In a 200 V motor, each side of every stator tooth needs insulation between the iron and a coil of 0.83 mm wire. The tooth is 6.2 mm wide and 42 mm long; measured from the motor's axis, its slot runs from the shoe at 21 mm to the yoke at 32.3 mm, with 0.4 mm radii at the tooth. The shoe reaches 4.4 mm from the tooth's middle, and the next tooth's half of the slot begins at a plane 15° from that middle. At both ends a plastic drum, flush with the iron, offers 2 mm to lap over. The winding reaches about 120 °C, and 1.2 million pieces are needed a year.

Slot space is worth copper, so the insulation should be thin. I use 0.25 mm polyester film, whose usual class of 130 °C covers the winding. At 1.2 million a year it is cut flat on a steel-rule die and creased hot into a channel.

The base covers the tooth's 11.3 mm side. One flange runs up the shoe to 5.3 mm from the tooth's middle, 0.9 mm past the iron's edge, so the first turns cannot see bare steel. The other runs along the yoke to 8.3 mm. The slot's middle plane lies at 8.65 mm there, so the neighbour's liner has its own room.

The outer bend radius is 0.5 mm, larger than the iron's 0.4 mm, so the film lies flat against the tooth. Its length is 46 mm: the 42 mm stack and a 2 mm lap at each end, which stops where the wire starts to bend round the drum's corner.

CAD program (build123d, mm):

```python
"""Slot liner. A film channel on one side of a tooth."""

from build123d import *

STACK_L = 42
TOOTH_W = 6.2
SHOE_AT = 21
YOKE_AT = 32.3
LINER_T, LINER_SHOE, LINER_YOKE, LINER_LAP = 0.25, 5.3, 8.3, 2
LINER_L = STACK_L + 2 * LINER_LAP
DRUM_R, COIL_IN, COIL_OUT = TOOTH_W / 2 + LINER_T, SHOE_AT + LINER_T, YOKE_AT - LINER_T

side, bend = TOOTH_W / 2, 2 * LINER_T
with BuildPart() as liner:
    with BuildSketch():
        with Locations(((SHOE_AT + YOKE_AT) / 2, side)):
            RectangleRounded(YOKE_AT - SHOE_AT, 20, bend, align=(Align.CENTER, Align.MIN))
        with Locations(((SHOE_AT + YOKE_AT) / 2, DRUM_R)):
            RectangleRounded(COIL_OUT - COIL_IN, 20, bend - LINER_T, align=(Align.CENTER, Align.MIN), mode=Mode.SUBTRACT)
        Polygon((SHOE_AT, 0), (YOKE_AT, 0), (YOKE_AT, LINER_YOKE), (COIL_OUT - 1, LINER_YOKE), (COIL_IN + 1, LINER_SHOE), (SHOE_AT, LINER_SHOE),
                align=None, mode=Mode.INTERSECT)
    extrude(amount=LINER_L / 2, both=True)

result = liner.part
```
